- Closes one end of a hydraulic valve's bore and backs up the spool's return spring.
- Datum: the valve body's end face. The body has an M16 x 1 thread from 2.5 to 9.3 mm deep. Before it lies a seat 16.9 mm across with a lead-in, for an O-ring of 14 x 1.8 mm.
- The spring is 11 mm across and must be 16 mm long at rest. It stands on a washer, 13.5 mm across, whose outer face is 11 mm inside the datum at rest and 7.8 mm when shifted.
- Oil at up to 160 bar fills the space.
- It is tightened to 20 Nm and must come out again for service.
- At most 12 mm may stand out from the face.
- 20,000 a year.

The spring sets the depth: 16 mm from a washer 11 mm inside puts the floor 5 mm outside the face. The nose is 7.4 mm long, so the shifted washer clears it by 0.4 mm.

The O-ring sits on a 14 mm neck. In the 16.9 mm seat it has 1.45 mm of room, a squeeze of 19%. The bore is 11.5 mm and leaves the spring 0.25 mm all round.

That makes the neck the weakest section, with 50 mm². Pressure pushes with 224 mm² x 16 MPa = 3.6 kN, or 72 MPa there. Tightening gives about 6.3 kN, or 125 MPa, so the head stays seated. The 2 mm floor sees about 100 MPa.

Every main surface is round, so the plug is turned from free-cutting bar, which bears these stresses; nothing is welded to it. Two flats, 19 mm across, take a spanner on the 24 mm head. Blackening is thin enough for the thread.

CAD program (FreeCAD, mm):

```python
"""End plug."""

import FreeCAD as App
import Part
from FreeCAD import Vector

SEAT_DEPTH = 2.5
LEAD_IN = 0.5
NOSE_D = 16
NOSE_L = 7.8
NOSE_RELIEF = 2
FLATS_AF = 19
CAP_NOSE_L = NOSE_L - 0.4  # clears the washer of the shifted spool
CAP_D, CAP_L = 24, 7  # head of the end plug
CAP_RIM, CAP_BORE, CAP_FLOOR = 1.5, 11.5, 5


def section(*points):
    """Half section of a round piece about z, from (diameter, z) corners."""
    corners = [Vector(0, d / 2, z) for d, z in points]
    return Part.Face(Part.makePolygon(corners + corners[:1]))


def nose(length):
    """Corners of a threaded nose, from its tip to the neck for the O-ring."""
    return [(NOSE_D - 1.4, -length), (NOSE_D, 0.7 - length), (NOSE_D, -SEAT_DEPTH), (NOSE_D - NOSE_RELIEF, -SEAT_DEPTH), (NOSE_D - NOSE_RELIEF, 0)]


plug = section((0, CAP_FLOOR), (CAP_BORE, CAP_FLOOR), (CAP_BORE, 1 - CAP_NOSE_L), (CAP_BORE + 2 * LEAD_IN, -CAP_NOSE_L), *nose(CAP_NOSE_L),
               (CAP_D, 0), (CAP_D, CAP_L - 1), (CAP_D - 2, CAP_L), (0, CAP_L)).revolve(Vector(0, 0, 0), Vector(0, 0, 1), 360)
for y in (FLATS_AF / 2, -FLATS_AF / 2 - CAP_D):  # spanner flats
    plug = plug.cut(Part.makeBox(CAP_D, CAP_D, CAP_L, Vector(-CAP_D / 2, y, CAP_RIM)))

result = plug
Part.show(result)
```
